A tray slide runs at 50 mm/s between two rubber stops, and one flag on it must darken a slotted optical switch at least 8 mm before it meets either stop. The slide's flat top has two M3 threads 12 mm apart along the travel, 19.5 mm behind its front edge. From that top and the line of those threads, the middle of both switches' 5 mm gaps lies 34 mm to the front, and the gaps reach from 9 to 18 mm below the top; at each stop the threads' midpoint stands level with the switch. A fixed sheet passes 4.5 mm above the slide's top. Nothing loads the flag but its own motion, the air is dry and dusty, and 300 a year are wanted.

One right-angled bend joins the slide's top to the switches, so the flag is 1.5 mm DC01, laser-cut, folded once and zinc plated. In the 5 mm gap the blade has 1.75 mm on each side, enough for the slide's play and the bend's tolerance.

The blade is 22 mm wide and centred on the screws. It therefore reaches the middle of the switch 11 mm before either stop, and the same flag serves both ends. Its lower edge hangs 16.5 mm below the slide's top: 7.5 mm deep in the gap, and 1.5 mm clear of the gap's floor.

The foot lies flat on the slide and runs 5 mm past the two clearance holes. With low button heads the stack is 1.5 + 1.65 = 3.15 mm high, which passes under the fixed sheet with 1.35 mm to spare.

CAD program (build123d, mm):

```python
"""Carrier flag; the carrier is the tray slide.

The finished part's origin lies level with the slide's top, in the middle of the blade's width and thickness, 34 mm in front of the line of the threads.
x runs along the travel, y to the back and z up. The figures below count from the machine's zero, where the slide's top is at z = 42 and the threads are at y = 78.
"""

from build123d import *

UP = (0, 0, 1)
CUT = Mode.SUBTRACT
CLEAR = {3: 3.4, 4: 4.5, 5: 5.5}  # ISO 273 clearance holes
skin = 1.5
bracket_t = 2
base_z = 18
pan_top = base_z + bracket_t
carrier_top = 42
flag_y, flag_screws = 44, [(-6, 78), (6, 78)]


def on_z(z, points):
    return [(x, y, z) for x, y in points]


def outline(points):
    """A polygon; a third number rounds that corner."""
    turn = sum(a[0] * b[1] - b[0] * a[1] for a, b in zip(points, [*points[1:], points[0]]))
    with BuildSketch() as sketch:
        Polygon(*[p[:2] for p in (points if turn > 0 else points[::-1])], align=None)
        for x, y, *radius in points:
            if radius:
                fillet(sketch.vertices().sort_by_distance((x, y, 0))[0], radius[0])
    return sketch.sketch


def bent(points, t):
    """The section of a sheet along its middle line, with inside radii of one thickness."""
    ways = [(Vector(b[:2]) - Vector(a[:2])).normalized() for a, b in zip(points, points[1:])]
    sides = {1: [], -1: []}
    for point, before, after in zip(points, [ways[0], *ways], [*ways, ways[-1]]):
        mitre = Vector(-before.Y - after.Y, before.X + after.X) / (1 + before.dot(after))
        turn, inside = before.cross(after).Z, point[2] if len(point) > 2 else t
        for side, row in sides.items():
            corner = Vector(point[:2]) + mitre * side * t / 2
            row.append((corner.X, corner.Y, inside + t * (turn * side < 0)) if abs(turn) > 1e-6 else (corner.X, corner.Y))
    return outline(sides[1] + sides[-1][::-1])


def pad(section, plane, start, end, mode=Mode.ADD, taper=0):
    """Extrudes a sketch, or an outline's points, along a plane's normal."""
    sketch = outline(section) if isinstance(section, list) else section
    add(extrude(plane.offset(start) * sketch, end - start, dir=plane.z_dir, taper=taper, mode=Mode.PRIVATE), mode=mode)


def along_x(section, start, end, mode=Mode.ADD):
    pad(section, Plane.YZ, start, end, mode)


def both(size, middle=0):
    return middle - size / 2, middle + size / 2


def rounds(d, points, way, length, mode=Mode.ADD):
    add([Solid.make_cylinder(d / 2, length, Plane(p, z_dir=way)) for p in points], mode=mode)


def holes(d, points, way, depth):
    rounds(d, points, way, depth, CUT)


def datum(point):
    """Features given in the product's coordinates, on a piece whose origin lies at this point."""
    return Locations(-Vector(point))


with BuildPart() as flag, datum((0, flag_y, carrier_top)):
    along_x(bent([(flag_y, pan_top + 5.5), (flag_y, carrier_top + skin / 2), (flag_screws[0][1] + 5, carrier_top + skin / 2)], skin), *both(22))
    holes(CLEAR[3], on_z(carrier_top, flag_screws), UP, skin)

result = flag.part
```
